Design the thumb piece for the release of a rack power supply. It must be easy to spot and must not slip under a thumb that pushes it to the right with about 11 N.

It goes on a steel tongue that sticks out of the front panel. Measured forward from the panel and sideways from the tongue's left edge, the tongue is 6.8 wide and 0.8 thick and ends at 12.7. Its front left corner is cut off by 4.5. At 6.4 each edge has a 0.3 tooth that points back towards the panel.

Stay at least 2 off the panel, as a lamp rim passes behind, and within 18 of it. Keep within 3 above the tongue's middle and 4 below it. The air is at up to 70 °C, and any plastic must be rated V0. Volume: 100,000 a year.

The tongue carries the load, so this piece only needs grip, colour and a firm seat. It is injection moulded in red PC-ABS V0, 9.5 wide, 4.5 high and 10.8 deep.

The left front corner is a 45° slope that faces the thumb. Four shallow grooves across it leave ribs, so a push to the right doesn't slide off.

A pocket from the rear takes the tongue and keeps the walls at roughly 1 to 1.5. In it a rib, 1.6 wide, presses the tongue against the pocket's roof. The gap is 0.74 at the deep end for a 0.8 tongue, and draft opens it to about 0.9 at the mouth, so it starts easily and ends tight. The steel teeth bite into the side walls and resist pulling off.

The mould parts at the rear face, which is hidden, and the outside has 0.6° of draft.

CAD program (FreeCAD, mm):

```python
"""Latch tab. The panel is at y = 0 and forward is -y; the tongue's left edge is at x = -33.2 and its middle at z = 0.8."""

import math

import FreeCAD as App
import Part
from FreeCAD import Vector

LEAF_T = 0.8
TONGUE_LEFT, TONGUE_RIGHT, TONGUE_Z, TONGUE_DROP = -33.2, -26.4, 38.2, 1.4
TAB_LEFT, TAB_RIGHT, TAB_BACK, TAB_HEEL, TAB_NOSE = -34.4, -24.9, -3.7, -9.3, -14.5
TAB_Z, TAB_H, TAB_WALL, TAB_SLOPE = 36, 4.5, 1.15, 5.2

middle, grip, floor = (TAB_LEFT + TAB_RIGHT) / 2, 0.03, TAB_WALL - TAB_H / 2
tongue = TONGUE_Z - TONGUE_DROP - TAB_Z
end, roof = TAB_NOSE + 1.5, tongue + LEAF_T / 2 - grip


def seat(y, grow):
    """The pocket's section, each side moved out by grow."""
    left, right = TONGUE_LEFT + grip - grow, TONGUE_RIGHT - grip + grow
    top, bottom = roof + grow, floor - grow
    rib, rib_top = 1.6 / 2 - grow, roof - LEAF_T + 2 * grip - grow
    points = [
        (left, bottom),
        (middle - rib, bottom),
        (middle - rib, rib_top),
        (middle + rib, rib_top),
        (middle + rib, bottom),
        (right, bottom),
        (right, top),
        (left, top),
        (left, bottom),
    ]
    return Part.makePolygon([Vector(x, y, z) for x, z in points])


def section(y, inset):
    """The tab's rounded section at y, each side moved in by inset."""
    radius = 0.5 - inset
    dx, dz = (TAB_RIGHT - TAB_LEFT) / 2 - 0.5, TAB_H / 2 - 0.5
    corners = []
    for x, z, start in ((dx, dz, 0), (-dx, dz, 90), (-dx, -dz, 180), (dx, -dz, 270)):
        angles = [math.radians(start + turn) for turn in (0, 45, 90)]
        corners.append(
            [Vector(middle + x + radius * math.cos(a), y, z + radius * math.sin(a)) for a in angles]
        )
    edges = []
    for corner, following in zip(corners, corners[1:] + corners[:1]):
        edges.append(Part.Arc(*corner).toShape())
        edges.append(Part.LineSegment(corner[2], following[0]).toShape())
    return Part.Wire(edges)


def upright(solid, x, y):
    """The vertical edge of solid at x, y."""
    return [
        edge
        for edge in solid.Edges
        if all(math.hypot(v.X - x, v.Y - y) < 1e-5 for v in edge.Vertexes)
    ]


inset = (TAB_BACK - TAB_NOSE) * math.tan(math.radians(0.6))
tab = Part.makeLoft([section(TAB_BACK, 0), section(TAB_NOSE, inset)], True, True)

plan = [
    Vector(TAB_LEFT, 0, -TAB_H),
    Vector(TAB_LEFT, TAB_HEEL, -TAB_H),
    Vector(TAB_LEFT + TAB_SLOPE, TAB_NOSE, -TAB_H),
    Vector(TAB_RIGHT, TAB_NOSE, -TAB_H),
    Vector(TAB_RIGHT, 0, -TAB_H),
]
plan_face = Part.Face(Part.makePolygon(plan + plan[:1]))
outline = plan_face.extrude(Vector(0, 0, 2 * TAB_H))
outline = outline.makeFillet(1.5, upright(outline, TAB_LEFT + TAB_SLOPE, TAB_NOSE))
outline = outline.makeFillet(2, upright(outline, TAB_RIGHT, TAB_NOSE))
tab = tab.common(outline)

# grooves between the thumb ribs
grooves = [
    Part.makeCylinder(0.75, TAB_H, Vector(TAB_LEFT + step - 0.4, TAB_HEEL - step - 0.4, -TAB_H / 2))
    for step in (0.9, 1.9, 2.9, 3.9)
]
tab = tab.cut(grooves)

# the pocket tapers onto the tongue, which lies on a rib
pocket = Part.makeLoft(
    [seat(TAB_BACK, (TAB_BACK - end) * math.tan(math.radians(0.5))), seat(end, 0)], True
)
inside = plan_face.makeOffset2D(-1.1).extrude(Vector(0, 0, 2 * TAB_H))
tab = tab.cut(pocket.common(inside))

result = tab
Part.show(result)
```
